The outer arm of a folding drone swings by 135° about an upright 14 mm pin, and this part joins its 60 mm carbon tube, whose glass outer ply and sealed ends keep the carbon off the metal, to that pin. With x outward along the tube's axis, y toward the folding side, z up and the pin at x 0, y 15, it turns in a fork whose cheeks are 70.4 mm apart, with a floor at x -52 and a side wall at y -34.5 that stops the open arm; beyond x 38 that wall is open within z ±27, and from x 22 within z ±6.5. A keeper on the wall's outside has hooks for the latch's sprung link. While the arm is folded, that link needs a rest on this part at x 31, out to y -47.4, which stands in the narrow slot when the arm is open; the lever stops at y -36.6, both shut and open. The part takes two bushes 14 x 16 x 12 with 0.95 mm flanges, the tube from x 16, leads passing at y -11 to -18, and a 38 mm wide latch lever on 6 mm shoulder screws at x 50, y -54, and bears 810 N of lift 570 mm from the pin and 1300 N from the latch, outdoors, 4,000 a year.

The lift makes 462 N m across the pin, so I set the bushes as far apart as the cheeks allow. Their centres are 57 mm apart and each takes 8.0 kN. The ears carry bosses almost 12 mm deep for them. The flange seats are milled at ±34.2 mm, which leaves 0.1 mm of end play between the cheeks.

Ears, tube sleeve, lever lugs and stops in one piece call for a casting, and 4,000 a year pays for a die with slides: A380, die-cast. Only the tube seat, bush seats, lever pivot and bolt hole are machined.

The sleeve is 67 mm across over a 60.2 mm bore and holds 68 mm of tube in adhesive, with an M5 cross bolt as a second hold. Six ribs stiffen it. The middle stays hollow, so the leads pass beside the pin. Two lugs, 39 mm apart inside, hold the lever, and a pad at about x 33 to 39 reaches 30 mm above and below the axis, so it meets the fork's wall close to both cheeks, where it is stiffest.

The model, in CadQuery:

```python
"""Hinge knuckle."""

import math
import cadquery as cq

pivot_offset = 15
bond_bore = 60.2
cast_stock = 0.4  # on die-cast faces that are machined
fork_wall = -34.5  # inside of the side wall, on which the open arm stops
knuckle_back, knuckle_floor, knuckle_front = 12, 16, 84
knuckle_face, bush_seat = 34, 34.2  # the seats of the bush flanges are milled, for 0.1 of end play
knuckle_bolt_at = 75
fin_first, fin_pitch, fin_count = 13, 11, 6
bolt_pad = 37.5
sleeve_d = 67
shoulder_bore = 54
bush_d = 16
bush_flange = 22
bush_chamfer = 1  # leads the bush in, and clears the bend under its flange
arm_latch_at = (50, -54)
lug_inside, lug_outside = 19.5, 24.7
lever_pivot_d = 6
stop_pad = -17.4
link_rest = (19, -9.1)
rest_radius = 2.5
X = cq.Vector(1, 0, 0)
Z = cq.Vector(0, 0, 1)
SIGNS = (1, -1)
CLEARANCE = {3: 3.4, 4: 4.5, 5: 5.5, 6: 6.6}


def oblong(x0, x1, y0, y1):
    return [(x0, y0), (x1, y0), (x1, y1), (x0, y1)]


def symmetric(half):
    """An outline from its half on the +y side."""
    return [*half, *((x, -y) for x, y in reversed(half) if y)]


def shrunk(outline, inset):
    """The outline, anticlockwise, with each side moved in."""
    points = [cq.Vector(x, y, 0) for x, y in outline]
    if sum(a.cross(b).z for a, b in zip(points, points[1:] + points[:1])) < 0:
        points.reverse()
    inward = [Z.cross(b - a).normalized() for a, b in zip(points, points[1:] + points[:1])]
    corners = [p + (inward[i - 1] + inward[i]) * (inset / (1 + inward[i - 1].dot(inward[i]))) for i, p in enumerate(points)]
    return [(p.x, p.y) for p in corners]


def section(outline, inset, radius):
    points = shrunk(outline, inset)
    sketch = cq.Sketch().polygon([*points, points[0]])
    return sketch.vertices().fillet(max(radius - inset, 0.5)) if radius else sketch


def prism(plane, outline, height, draft=0, radius=0, both=False):
    """An outline with round corners, extruded from a plane; its sides lean in by the draft."""
    base = section(outline, 0, radius)
    if draft:
        lean = height * math.tan(math.radians(draft))
        end = section(outline, lean, radius).moved(cq.Location(cq.Vector(0, 0, height)))
        body = cq.Workplane("XY").placeSketch(base, end).loft(ruled=True)
        if both:
            body = body.union(body.mirror("XY"))
    else:
        body = cq.Workplane("XY").placeSketch(base).extrude(height, both=both)
    return cq.Workplane(obj=body.val().moved(plane.location))


def peg(at, along, d, length, draft=0):
    """A cylinder, or a cone that narrows by the draft."""
    at = cq.Vector(*at)
    if not draft:
        return cq.Solid.makeCylinder(d / 2, length, at, along)
    return cq.Solid.makeCone(d / 2, d / 2 - length * math.tan(math.radians(draft)), length, at, along)


def turned(profile):
    """A profile of (radius, x), revolved about the X axis."""
    return cq.Workplane("XY").polyline([(x, r) for r, x in profile]).close().revolve(360, (0, 0, 0), (1, 0, 0))


def above(origin, normal):
    """A block that stands on a sloping plane."""
    return cq.Workplane(cq.Plane(origin, (1, 0, 0), normal)).rect(300, 300).extrude(40)


def cross_bolt_holes(x):
    return [peg((x, 0, -bolt_pad), Z, CLEARANCE[5], 12), peg((x, 0, bolt_pad), -Z, 5, 12)]


lug_bore = lever_pivot_d + 0.1
open_stop, open_stop_half = (32, 40), 30.5  # bears on the fork's wall next to both cheeks
knuckle_ear, ear_web, ear_boss = 22.4, 27.4, 13  # undersides of the bosses that carry the bushes and of the ears round them, and the bosses' radius
ear_pocket, ear_pocket_depth = [(5, 29), (5, 20), (10, 7), (19, 7), (19, 29)], 2.8  # thins the place where boss and sleeve meet
ear_outline = [(-20, 5), (-9, -5), (knuckle_back + 3, -10), (knuckle_back + 3, 35), (-9, 34), (-20, 25)]
plate_outline = [(knuckle_back, 5), (68, 5), (68, 22), (24, 36), (knuckle_back, 35)]
fin_section = [(fork_wall + 0.4, 0), (fork_wall + 1, 24), (-24, knuckle_face - 0.5), (24, knuckle_face - 0.5), (34.5, 28), (35.5, 0)]


def knuckle_cores():
    """What two of the slides leave free: the tube socket, and the gap between the ears."""
    socket = turned([(0, knuckle_front + 1), (29.9, knuckle_front + 1), (28.5, knuckle_floor + cast_stock), (shoulder_bore / 2, knuckle_floor + cast_stock), (shoulder_bore / 2 - 0.2, knuckle_back - 3), (0, knuckle_back - 3)])
    rear, length = cq.Plane.named("YZ", (ear_outline[0][0] - 1, 0, 0)), knuckle_back - ear_outline[0][0]
    bosses = prism(cq.Plane.named("XY"), [(-ear_boss, pivot_offset - ear_boss), (40, pivot_offset - ear_boss - 2), (40, pivot_offset + ear_boss + 2), (-ear_boss, pivot_offset + ear_boss)], 40, radius=ear_boss - 0.5, both=True)
    ears = (
        prism(rear, oblong(-50, 50, -ear_web - 1, ear_web + 1), length, 1.8)
        .cut(bosses)
        .union(prism(rear, oblong(-50, 50, -knuckle_ear - 1, knuckle_ear + 1), length, 1.8))
    )
    return socket, ears


def knuckle_fins():
    fins = cq.Workplane("XY")
    for n in range(fin_count):
        x = fin_first + n * fin_pitch
        fins = fins.union(turned([(31, x - 2.7), (46, x - 1.5), (46, x + 1.5), (31, x + 2.7)]))
    return fins.intersect(prism(cq.Plane.named("YZ"), symmetric(fin_section), 80))


def knuckle_half():
    """The ear, its plate and the lever's lug on the upper side."""
    lug_x, lug_y = arm_latch_at
    ear = prism(cq.Plane.named("XY", (0, 0, knuckle_ear - 1)), ear_outline, knuckle_face - knuckle_ear + 1, 2, 8)
    rib = prism(cq.Plane.named("XY", (0, 0, 20)), [(knuckle_back, -7), (68, -7), (68, 19), (knuckle_back, 19)], knuckle_face - 20, 2, 2)
    plate = prism(cq.Plane.named("XY", (0, 0, 29)), plate_outline, knuckle_face - 29, 2, 2)
    plate = plate.intersect(above((0, 19, 30), (0, -0.05, 1)))
    lug = prism(
        cq.Plane.named("XY", (0, 0, lug_inside - 1)),
        [(lug_x - 11, -20), (lug_x - 11, lug_y - 7.5), (lug_x + 6, lug_y - 7.5), (lug_x + 14, -42), (lug_x + 14, -20)],
        lug_outside - lug_inside + 1, 3, 6,
    )
    lug = lug.intersect(above((0, -34, lug_inside), (0, 0.02, 1)))
    return ear.union(rib).union(plate).union(lug)


def link_post():
    """While the arm is folded the sprung link lies on this, high enough to ride over the keeper's hooks."""
    x, y = link_rest
    return (
        cq.Workplane("XY")
        .moveTo(x - rest_radius - 0.8, -24)
        .lineTo(x + rest_radius + 0.8, -24)
        .lineTo(x + rest_radius, y)
        .threePointArc((x, y + rest_radius), (x - rest_radius, y))
        .close()
        .extrude(5, both=True)
        .intersect(prism(cq.Plane((0, -24, 0), (1, 0, 0), (0, 1, 0)), oblong(0, 40, -4.5, 4.5), 20, 3))
    )


def knuckle_casting():
    half = knuckle_half()
    knuckle = (
        cq.Workplane(obj=peg((knuckle_back - 2, 0, 0), X, sleeve_d, knuckle_front - knuckle_back + 2))
        .union(knuckle_fins())
        .union(half)
        .union(half.mirror("XY"))
    )
    for x in (fin_first + 3 * fin_pitch, fin_first + 4 * fin_pitch):  # the lever stops on these, shut and open
        knuckle = knuckle.union(prism(cq.Plane.named("XZ", (0, -25, 0)), oblong(x - 3.2, x + 3.2, -21, 21), -arm_latch_at[1] + stop_pad - 25, 3))
    knuckle = (
        knuckle
        .union(prism(cq.Plane.named("XZ", (0, -12, 0)), oblong(*open_stop, -open_stop_half, open_stop_half), -fork_wall - 12, 1.5))
        .union(prism(cq.Plane.named("XY"), oblong(knuckle_bolt_at - 7.5, knuckle_bolt_at + 7.5, -7.5, 7.5), bolt_pad, 3, 6, both=True))
        .union(link_post().rotate((0, 0, 0), (0, 0, 1), 180).translate((*arm_latch_at, 0)))
    )
    for side in SIGNS:
        top = cq.Plane((0, 0, side * knuckle_face), (1, 0, 0), (0, 0, -side))
        knuckle = knuckle.cut(prism(top, [(x, -side * y) for x, y in ear_pocket], ear_pocket_depth, 20, 3))
        knuckle = knuckle.union(peg((0, pivot_offset, side * (knuckle_face - 3)), Z * side, bush_flange + 1, bush_seat + cast_stock - knuckle_face + 3, 6))
    for core in knuckle_cores():
        knuckle = knuckle.cut(core)
    for side in SIGNS:
        knuckle = knuckle.cut(peg((0, pivot_offset, side * (bush_seat + 1)), Z * -side, bush_d - 0.6, bush_seat - knuckle_ear + 2, 2))
    return knuckle


knuckle = knuckle_casting().cut(
    turned([(0, knuckle_front + 1), (bond_bore / 2 + 1.6, knuckle_front + 1), (bond_bore / 2, knuckle_front - 0.6), (bond_bore / 2, knuckle_floor), (0, knuckle_floor)])
)
for side in SIGNS:
    knuckle = knuckle.cut(peg((0, pivot_offset, side * bush_seat), Z * side, bush_flange + 4, 1))
    knuckle = knuckle.cut(peg((0, pivot_offset, side * bush_seat), Z * -side, bush_d + 2 * bush_chamfer, 2 * bush_chamfer, 45))
for hole in [
    *cross_bolt_holes(knuckle_bolt_at),
    peg((0, pivot_offset, bush_seat), -Z, bush_d, 2 * bush_seat),
    peg((*arm_latch_at, lug_outside), -Z, lug_bore, 2 * lug_outside),
]:
    knuckle = knuckle.cut(hole)

result = knuckle
```
